Yearly need is 1200 pins, three to each drive wheel. A pin carries one planet gear of the fast first stage and travels round with the planet carrier.

Take the carrier's face under the planet as zero. Behind it is a through hole of 8 mm, 5.5 mm deep. At 12.7 mm in front begins a separate cheek plate, screwed to the carrier, 4.76 mm thick, also with an 8 mm hole; the motor's standing face is 2 mm beyond that plate. Between the two, a drawn needle cup for a 10 mm shaft, 10 mm long, rolls directly on the pin at up to 875 rpm, with a thrust washer at each end. The sideways load is 1.7 kN at peak torque. A pin that moved endways would hit standing parts, so it must be unable to.

Needles need a hard, ground track, so the pin is turned from 100Cr6, hardened and ground to 10 mm h6 between carrier and cheek. A drawn cup needs its shaft to that fit, 9.991 to 10.000 mm, and the model has it at 9.995 mm. A plain running fit of 9.97 mm would lie 0.02 mm under it and leave slack, which puts the load on fewer needles. The cup also takes its size from the planet's hole. The planet's designer is asked to open that from 13.97 mm to 14 mm N7, 13.977 to 13.995 mm, because a tighter hole squeezes the cup and takes up the play that the needles run in.

Both ends step down to 8 mm. The two shoulders are shut in between carrier and cheek with 0.1 mm to spare, so the pin cannot travel either way even if its press fit loosens. The carrier's end is 8.02 mm and pressed in. The other is 7.97 mm, so that the cheek slides over all three pins at once. It stops 0.46 mm short of the cheek's outer face.

Held at both ends over about 17.6 mm, the pin sees 7.5 N m from 1.7 kN, or 76 MPa in the 10 mm section. The ends press on their holes with 20 to 25 MPa. Held at one end only, the small seat would carry the whole moment.

The model, in CadQuery:

```python
"""First pin, along z. The carrier's face under the planet, the brief's zero, is at z = 28; the cheek lies toward +z."""

import cadquery as cq

PLAY = 0.03  # off the shaft of a pilot
TRACK_PLAY = 0.005  # off a needle track, which is ground to h6: the middle of 9.991 to 10.000
TIGHT = 0.02  # interference of a pressed seat
LEAD = 0.5  # lead-in chamfer
NEEDLE_1, THRUST_1 = (10, 14, 10), (10, 24, 1)  # HK1010, AS1024
END_FLOAT = 0.15  # each side of a planet
CASE_FLOOR_Z = 28
CARRIER_Z0 = 22.5
PIN_1_SEAT_D, PIN_1_END_Z, PLANET_1_W, SHOULDER_GAP = 8, 45, 10.4, 0.1
PLANET_1_Z = CASE_FLOOR_Z + THRUST_1[2] + END_FLOAT
CHEEK_Z = PLANET_1_Z + PLANET_1_W + END_FLOAT + THRUST_1[2]


def first_pin():
    """Its two shoulders are shut in between the carrier and the cheek."""
    seat, journal, stub, shoulder = (PIN_1_SEAT_D + TIGHT) / 2, (NEEDLE_1[0] - TRACK_PLAY) / 2, (PIN_1_SEAT_D - PLAY) / 2, CHEEK_Z - SHOULDER_GAP
    return (
        cq.Workplane("XY", origin=(0, 0, CARRIER_Z0))
        .circle(seat).extrude(CASE_FLOOR_Z - CARRIER_Z0)
        .faces("<Z").edges().chamfer(LEAD)
        .faces(">Z").workplane()
        .circle(journal).extrude(shoulder - CASE_FLOOR_Z)
        .faces(">Z").edges().chamfer(0.3)
        .faces(">Z").workplane()
        .circle(stub).extrude(PIN_1_END_Z - shoulder)
        .faces(">Z").edges().chamfer(LEAD)
    )


result = first_pin()
```
